- Upper shelf inside an indoor robot: it carries the electronics, the face display and the door drive.
- Datum: body centre on the floor; z up, face −y, door −x. Underside at z 555.
- Rests on four M5 posts at (±120, −156) and (±140, 205).
- Display: 0.65 kg, 14 mm thick, VESA 75. The middle of its back is at (0, −231, 477), leaning back 28°.
- Computer: 0.9 kg, M4 on 142 × 90 at (40, 20). Converter: M4 on 88 × 46 at (−92, 10). Both are fitted from above.
- Door shaft passes at (−195, 160); its bearing housing sits on top, three M4 on a 42 mm circle. The door motor stands over it on M4 legs at x −195 and −161, y 124 and 196, and reacts 3 N m.
- Fixed pivot of the door's link: M5 at (−155, 90), below.
- Two panel sockets, for the leads of the rear hatch and of the cameras, sit on top at (0, 205) and (−62, 205). Each is held from below by two M3 screws, 40 apart along x.
- Cables go down beside the post at (140, 205).
- 500 a year.

The display hangs in front of and below the shelf, at an angle. Folding the shelf's front edge down by 62° reaches it without another bracket, and the fold sets the lean.

I use 3 mm 5052 aluminium: it folds well and keeps weight low at the top of the robot. The flap is 140 mm wide. The display's 6.4 N acts about 49 mm ahead of the bend, so the stress there is 310/210 = 1.5 MPa; stiffness is no worry either at that length.

Flat holes and one fold suit laser and press brake. The inside bend radius is 4 mm.

On the door side the plate widens to x −228, so shaft bearing, motor legs and link pivot sit in one sheet and keep their distances from the laser. A 24 mm hole passes the shaft.

Computer and converter get clinch nuts, so they can be changed from above with no hand underneath. Two 20 mm holes by the post at (140, 205) take grommets for the cables.

CAD program (build123d, mm):

```python
"""Head plate."""

from collections import namedtuple
from functools import cache
from math import cos, radians, sin
from build123d import *

FACE_LEAN = 28
FACE = Plane((0, -280, 509), x_dir=(1, 0, 0), z_dir=(0, -cos(radians(FACE_LEAN)), sin(radians(FACE_LEAN))))
PITCH, CLEAR = {3: 0.5, 4: 0.7, 5: 0.8, 6: 1, 8: 1.25}, {3: 3.4, 4: 4.5, 5: 5.5, 6: 6.6}
SUNK_HEAD = 9
DEEP_SUNK = 0.5
SINKS = {"sink": SUNK_HEAD, "deep sink": SUNK_HEAD + 2 * DEEP_SUNK}
CLINCH_NUTS = {4: (5.4, 7.9, 2), 6: (8.75, 11, 4)}
SHEET = 3
THICK = 6
HEAD_Z = 555
POSTS = [(side * x, y) for side in (-1, 1) for x, y in ((120, -156), (140, 205))]
GROMMET_D = 20
HEAD_GROMMETS = [(105, 200), (135, 165)]
SHAFT_AT, LINK_AT = Vector(-195, 160), Vector(-155, 90)  # the door's shaft, and the fixed pivot of its link
PANEL_BEND = 4
PUCK_PCD = 42
MOTOR_LEGS = [(x, y) for x in (0, 34) for y in (-36, 36)]
COMPUTER_AT = (40, 20)
COMPUTER_PITCH = (142, 90)
CONVERTER_AT = (-92, 10)
CONVERTER_PITCH = (88, 46)
DISPLAY_V = -5
DISPLAY_N = -58
VESA = 75
COUPLER_AT = Vector(0, 205)
COUPLER_PITCH = 40
USB_AT = Vector(-62, 205)
UP = Vector(0, 0, 1)
X = Vector(1, 0, 0)
Bore = namedtuple("Bore", "at along d depth kind")  # kind: drill, ream, sink or deep sink (countersunk), tap, or blind (a tapped hole with a floor)


def bores(points, along, d, depth, kind="drill", z=0):
    return [Bore(Vector(point) + UP * z, along, d, depth, kind) for point in points]


def bore_tools(holes):
    tools = []
    for at, along, d, depth, kind in holes:
        profile = [(0, 0), (d, 0), (d, depth), (0, depth)]
        if kind == "blind":
            core, floor = d - PITCH[d], depth + 3 * PITCH[d]
            profile[3:] = [(core, depth), (core, floor), (0, floor + 0.3 * core)]
        if kind in SINKS:
            profile[1:2] = [(SINKS[kind], 0), (d, (SINKS[kind] - d) / 2)]
        tools.append(Solid.revolve(half_section(profile).face(), 360, Axis.Z).moved(Plane(at, z_dir=along).location))
    return tools


def grid(pitch, at=(0, 0)):
    return [Vector(at) + Vector(i * pitch[0] / 2, j * pitch[1] / 2) for i in (-1, 1) for j in (-1, 1)]


def circle_of(count, pcd, at=(0, 0), start=0):
    return [Vector(at) + (X * (pcd / 2)).rotate(Axis.Z, start + 360 * k / count) for k in range(count)]


def chamfered(profile):
    """Corners are (diameter, z) or (diameter, z, chamfer)."""
    corners = []
    for k, (d, z, *size) in enumerate(profile):
        here = Vector(d / 2, z)
        ways = [(Vector(p[0] / 2, p[1]) - here).normalized() for p in (profile[k - 1], profile[(k + 1) % len(profile)])]
        corners += [here + way * size[0] for way in ways] if size else [here]
    return [(round(2 * p.X, 3), round(p.Y, 3)) for p in corners]


def half_section(profile):
    with BuildSketch(Plane.XZ) as section:
        Polygon(*[(d / 2, z) for d, z in chamfered(profile)], align=None)
    return section.sketch


def bent_section(plane, points, t, r):
    """A bent sheet seen along its bends: the points follow one face, and the sheet lies to their left."""
    near = [Vector(p) for p in points]
    lefts = [UP.cross(b - a).normalized() for a, b in zip(near, near[1:])]
    mitres = [lefts[0], *((m + n) / (1 + m.dot(n)) for m, n in zip(lefts, lefts[1:])), lefts[-1]]
    far, outer = [p + m * t for p, m in zip(near, mitres)], [m.cross(n).Z > 0 for m, n in zip(lefts, lefts[1:])]
    with BuildSketch(plane) as section:
        with BuildLine():
            FilletPolyline(*near, radius=[r + t * o for o in outer])
            FilletPolyline(*far, radius=[r + t * (not o) for o in outer])
            Line(near[0], far[0])
            Line(near[-1], far[-1])
        make_face()
    return section.sketch


def plan(points, r, plane=Plane.XY):
    """An outline with its corners rounded."""
    with BuildSketch(plane) as outline:
        Polygon(*points, align=None)
        fillet(outline.vertices(), r)
    return outline.sketch


PUCK_SCREWS = circle_of(3, PUCK_PCD, SHAFT_AT)


def cut_holes(*patterns):
    """The round holes that a laser cuts in a flat plate, as (points, diameter)."""
    return bore_tools([bore for points, d in patterns for bore in bores(points, UP, d, THICK + 2, z=-1)])


DISPLAY_SEAT = Plane(FACE.from_local_coords((0, DISPLAY_V, DISPLAY_N)) - UP * HEAD_Z, FACE.x_dir, FACE.z_dir)
MOTOR_STANDOFFS = [SHAFT_AT + leg for leg in MOTOR_LEGS]
COMPUTER_SCREWS, CONVERTER_SCREWS = grid(COMPUTER_PITCH, COMPUTER_AT), grid(CONVERTER_PITCH, CONVERTER_AT)
COUPLER_SCREWS = [X * (way * COUPLER_PITCH / 2) for way in (-1, 1)]
SOCKET_SCREWS = [socket + at for socket in (COUPLER_AT, USB_AT) for at in COUPLER_SCREWS]


@cache
def make_head_plate():
    """Its front folds down behind the face and carries the display. Here z = 0 is the plate's underside, 555 above the floor; x and y are the robot's."""
    seat, slope, rear, tongue = DISPLAY_SEAT.origin, DISPLAY_SEAT.y_dir, 225, 70
    foot, ridge = seat - slope * (VESA / 2 + 15), seat + slope * ((SHEET - seat.Z) / slope.Z)
    edge = [(tongue, -300), (tongue, -176), (155, -176), (155, rear), (-200, rear), (-228, 205), (-228, 110), (-155, 40), (-155, -176), (-tongue, -176),
            (-tongue, -300)]
    with BuildPart() as plate:
        extrude(bent_section(Plane.YZ, [(rear, SHEET), (ridge.Y, SHEET), (foot.Y, foot.Z)], SHEET, PANEL_BEND), 240, both=True)
        extrude(plan(edge, 5), 150, both=True, mode=Mode.INTERSECT)
        add(cut_holes((POSTS + [LINK_AT], CLEAR[5]), (PUCK_SCREWS + MOTOR_STANDOFFS, CLEAR[4]), ([SHAFT_AT], PUCK_LIP),
                      (HEAD_GROMMETS, GROMMET_D), (COMPUTER_SCREWS + CONVERTER_SCREWS, CLINCH_NUTS[4][0]), (SOCKET_SCREWS, CLEAR[3])), mode=Mode.SUBTRACT)
        with Locations(DISPLAY_SEAT):
            with GridLocations(VESA, VESA, 2, 2):
                Hole(CLEAR[4] / 2, SHEET + 1)
    return plate.part


PUCK_LIP = 24

result = make_head_plate()
```
